A steering gear's pinion has to be clamped to a universal joint, 200,000 times a year. The pinion's end is 17.5 mm across with an 11/16-36 serration and a 14 mm groove; an M8 socket head bolt (ISO 4762) lies in that groove, 34.5 mm from the joint's centre and 11 mm off the pinion's axis. Tool access sets the bolt's side of the clamp 20 degrees round from square to the cups' axis. At the joint, 10 mm journals end 17 mm from the centre and run in pressed-in cups, 15.05 mm across, reaching from 9.3 to 18.3 mm; the cross is already in the other fork, whose ears are 23 mm wide, reach 20 mm and swing 35 degrees. Without its bolt the piece must pass a 42 mm rubber lip. It carries 200 N m, with up to 8.7 kN a cup, in splash and salt.

The fork must clamp without play, yet slip through 42 mm. It is drop forged in 23MnB4 and zinc coated. The ears are induction hardened, and the 15 mm seats are ground afterwards, to hold the cups 0.05 mm tight with two stakes each.

- The hub has an 18.5 mm radius. Its lug is 23 mm wide with rounded corners, so everything stays within 41.6 mm.
- A 2 mm slit lets the bolt close the bore. The bolt has an 8.5 mm clearance hole on the head's side and about 14 mm of M8 thread beyond the slit.
- The head bears on a flat that is open to the clamp's end.
- The broached bore has 27 of the 36 teeth. The bolt and slit would cut through the others, so they are left out.
- A 19.5 mm countersink leads the pinion in.
- Slots in the ears' tips let the fork tilt over the cross, and bevelled inner edges clear the other fork.

The part in FreeCAD (millimetres):

```python
"""Rack yoke."""

import FreeCAD as App
import Part
from FreeCAD import Vector
from math import acos, atan2, cos, degrees, hypot, radians, sin, tan

FORK_R, TIP_R, EAR_W, EAR_BORE, GAP = 20, 19.5, 23, 15, 24  # the ears end in full half rounds
EAR_FLAT, EAR_BEVEL = 19, 30  # the ears' inner edges are bevelled, so that the two yokes pass each other in a bend
EAR_ROOT, ROOT_R, CROTCH, CROTCH_R, EDGE_R = 17.5, 3, 21, 2, 1.5
LEAD_W, LEAD_SPAN, LEAD_R = 11, 31, 2  # slot in the ears' tips that lets the cross be tilted in, clear of the seats' loaded sides
STAKE_W, STAKE_REACH, STAKE_H = 7, 0.7, 0.5  # two stakes a cup, on the ear's crown
CLAMP_L, HUB_START, HUB_CHAMFER, LUG_TIP, LUG_R = 42, 21.5, 3, 19, 4
BOLT, BOLT_CLEAR, BOLT_SINK, BOLT_X, BOLT_Y, SEAT_D, SLIT = 8, 8.5, 10, 34.5, 11, 15, 2
RACK_HUB_R, RACK_LUG_W, RACK_SEAT, RACK_INDEX = 18.5, 23, 12.5, 20
SERRATION_D, SERRATION_ROOT, SERRATIONS, SERRATION_LAND, BARE = 17.5, 16.3, 36, 0.25, 48  # 11/16-36 steering serration
FUNNEL_D = 19.5  # countersink that leads the stub in
CUP_TOP = 18.3

ORIGIN, X, Z = Vector(0, 0, 0), Vector(1, 0, 0), Vector(0, 0, 1)


def toothed(count, flank, turn=0):
    """Outline of equal teeth round the origin, from one flank's (radial, half width) corners."""
    tooth = [(u, -w) for u, w in flank] + flank[::-1]
    turns = [radians(turn + 360 * k / count) for k in range(count)]
    return [(u * cos(a) - w * sin(a), u * sin(a) + w * cos(a)) for a in turns for u, w in tooth]


def serration(index):
    """The clamp's bore. It has no teeth within BARE degrees of the slit, where the bolt crosses."""
    foot = SERRATION_ROOT / 2 * tan(radians(180 / SERRATIONS)) - SERRATION_LAND / 2
    outline = toothed(SERRATIONS, [(SERRATION_ROOT / 2, foot), (SERRATION_D / 2, SERRATION_LAND / 2)], 180 / SERRATIONS)
    return [(y, z) for y, z in outline if hypot(y, z) > SERRATION_D / 2 or abs(degrees(atan2(z, -y)) - index) > BARE]


def turned(profile, rounds=()):
    """An (x, radius) profile revolved about x; rounds are (corner's number, radius)."""
    corners = [Vector(x, r, 0) for x, r in profile]
    count = len(corners)
    ends = [(p, p) for p in corners]
    edges = []
    for corner, radius in rounds:
        k = corner % count
        p = corners[k]
        back = (corners[k - 1] - p).normalize()
        ahead = (corners[(k + 1) % count] - p).normalize()
        half = back.getAngle(ahead) / 2
        run = radius / tan(half)
        middle = p + (back + ahead).normalize() * (radius / sin(half) - radius)
        ends[k] = (p + back * run, p + ahead * run)
        edges.append(Part.Arc(ends[k][0], middle, ends[k][1]).toShape())
    edges += [Part.makeLine(ends[k - 1][1], ends[k][0]) for k in range(count)]
    section = Part.Face(Part.Wire(Part.sortEdges(edges)[0]))
    return section.revolve(ORIGIN, X, 360)


def prism(outline, start, end):
    """A (y, z) outline drawn out along x."""
    points = [Vector(start, y, z) for y, z in outline]
    return Part.Face(Part.makePolygon([*points, points[0]])).extrude(Vector(end - start, 0, 0))


def fork(hub, rounds, ramp_end):
    """Both ears as one block with a round back, running into the hub's profile."""
    nose, end, wide = EAR_W / 2, hub[-1][0], FORK_R + 1
    back = Part.Arc(Vector(0, nose, -wide), Vector(-nose, 0, -wide), Vector(0, -nose, -wide)).toShape()
    sides = Part.makePolygon([
        Vector(0, -nose, -wide),
        Vector(EAR_ROOT, -nose, -wide),
        Vector(ramp_end, -wide, -wide),
        Vector(CLAMP_L, -wide, -wide),
        Vector(CLAMP_L, wide, -wide),
        Vector(ramp_end, wide, -wide),
        Vector(EAR_ROOT, nose, -wide),
        Vector(0, nose, -wide),
    ])
    plan = Part.Face(Part.Wire([back, *sides.Edges])).extrude(Vector(0, 0, 2 * wide))
    plan = plan.makeFillet(ROOT_R, [e for e in plan.Edges if abs(e.CenterOfMass.x - EAR_ROOT) < 0.01])
    profile = [*hub, (end, 0), (-2 * nose, 0), (-2 * nose, 2 * TIP_R - FORK_R), (0, FORK_R)]
    body = turned(profile, [*rounds, (-1, 60)]).common(plan)
    tips = [e for e in body.Edges if e.CenterOfMass.x < -nose / 2]
    return body.makeFillet(EDGE_R, tips)  # runs on along the whole smooth outline


def gap():
    """The room between the ears."""
    edge = (FORK_R + 3, GAP / 2 + (FORK_R + 3 - EAR_FLAT / 2) * tan(radians(EAR_BEVEL)))
    ear = [edge, (EAR_FLAT / 2, GAP / 2), (-EAR_FLAT / 2, GAP / 2), (-edge[0], edge[1])]
    room = prism(ear + [(-y, -z) for y, z in ear], -EAR_W, CROTCH)
    floor = max(room.Faces, key=lambda f: f.CenterOfMass.x)
    return room.makeFillet(CROTCH_R, floor.Edges)


def stakes(height):
    """The outline of a cup's two stakes, drawn up from the top of the cup."""
    base = Vector(0, 0, CUP_TOP)
    ring = Part.makeCylinder(EAR_BORE / 2 + STAKE_REACH, height, base)
    ring = ring.cut(Part.makeCylinder(EAR_BORE / 2 - STAKE_REACH, height, base))
    band = Part.makeBox(EAR_W, STAKE_W, height, Vector(-EAR_W / 2, -STAKE_W / 2, CUP_TOP))
    return ring.rotated(ORIGIN, Z, 90).common(band)


def machine_ears(body):
    """Cuts the gap and the cups' seats into a forged yoke, and stakes the seats' mouths."""
    lead = Part.makeBox(EAR_W, LEAD_W, LEAD_SPAN, Vector(-EAR_W, -LEAD_W / 2, -LEAD_SPAN / 2))
    lead = lead.makeFillet(LEAD_R, [e for e in lead.Edges if e.BoundBox.XLength > 1])
    bore = Part.makeCylinder(EAR_BORE / 2, 2 * EAR_W, Vector(0, 0, -EAR_W))
    yoke = body.cut(gap()).cut(lead).cut(bore)
    for turn in (0, 180):
        yoke = yoke.cut(stakes(FORK_R).rotated(ORIGIN, X, turn))
        yoke = yoke.fuse(stakes(STAKE_H).rotated(ORIGIN, X, turn))
    return yoke


def clamp_forging(hub_r, lug_w, index):
    """A fork with a round hub, and a lug toward -y whose sides run tangent into the hub."""
    corner = atan2(lug_w / 2, LUG_TIP) + acos(hub_r / hypot(lug_w / 2, LUG_TIP))
    y, z = -hub_r * cos(corner), hub_r * sin(corner)
    lug = Part.makePolygon([
        Vector(HUB_START, y, z),
        Vector(HUB_START, -LUG_TIP, lug_w / 2),
        Vector(HUB_START, -LUG_TIP, -lug_w / 2),
        Vector(HUB_START, y, -z),
    ])
    barrel = Part.Arc(Vector(HUB_START, y, -z), Vector(HUB_START, hub_r, 0), Vector(HUB_START, y, z)).toShape()
    hub = Part.Face(Part.Wire([*lug.Edges, barrel])).extrude(Vector(CLAMP_L - HUB_START, 0, 0))
    tips = [e for e in hub.Edges if e.BoundBox.XLength > 1 and e.CenterOfMass.y < -LUG_TIP + 0.01]
    hub = hub.makeFillet(LUG_R, tips)
    hub = hub.makeChamfer(HUB_CHAMFER, min(hub.Faces, key=lambda f: f.CenterOfMass.x).Edges)
    hub = hub.makeFillet(EDGE_R, max(hub.Faces, key=lambda f: f.CenterOfMass.x).Edges)
    hub = hub.rotated(ORIGIN, X, -index)
    ears = fork([(CROTCH - 1, FORK_R), (CROTCH + 6, FORK_R - 4.5)], [(0, 8)], CROTCH + 6)
    return hub.fuse(ears).removeSplitter()


hub_r = RACK_HUB_R
lug_w = RACK_LUG_W
seat = RACK_SEAT
index = RACK_INDEX

bolt = App.Placement(ORIGIN, App.Rotation(X, -index)) * App.Placement(Vector(BOLT_X, -BOLT_Y, 0), App.Rotation())
head = Vector(0, 0, seat)

yoke = machine_ears(clamp_forging(hub_r, lug_w, index))

# the bolt's head bears on a flat that is open to the end
flat = Part.makeBox(2 * SEAT_D, 2 * SEAT_D, FORK_R, Vector(-SEAT_D / 2, -1.5 * SEAT_D, seat))
flat = flat.makeFillet(SEAT_D / 2, [e for e in flat.Edges if e.BoundBox.ZLength > 1])

thread = Part.makeCylinder(BOLT / 2, 2 * FORK_R, head, -Z)  # M8 beyond the slit
clearance = Part.makeCylinder(BOLT_CLEAR / 2, seat, head, -Z)
sink = Part.makeCone(BOLT_SINK / 2, 0, BOLT_SINK / 2, head, -Z)
slit = Part.makeBox(CLAMP_L, FORK_R, SLIT, Vector(-CLAMP_L / 2, (BOLT_Y - FORK_R) / 2 - FORK_R / 2, -SLIT / 2))

for tool in (flat, thread, clearance, sink, slit):
    tool.Placement = bolt
    yoke = yoke.cut(tool)

yoke = yoke.cut(prism(serration(index), CROTCH - 1, CLAMP_L))
yoke = yoke.cut(Part.makeCone(FUNNEL_D / 2, 0, FUNNEL_D / 2, Vector(CLAMP_L, 0, 0), -X))

result = yoke
Part.show(result)
```
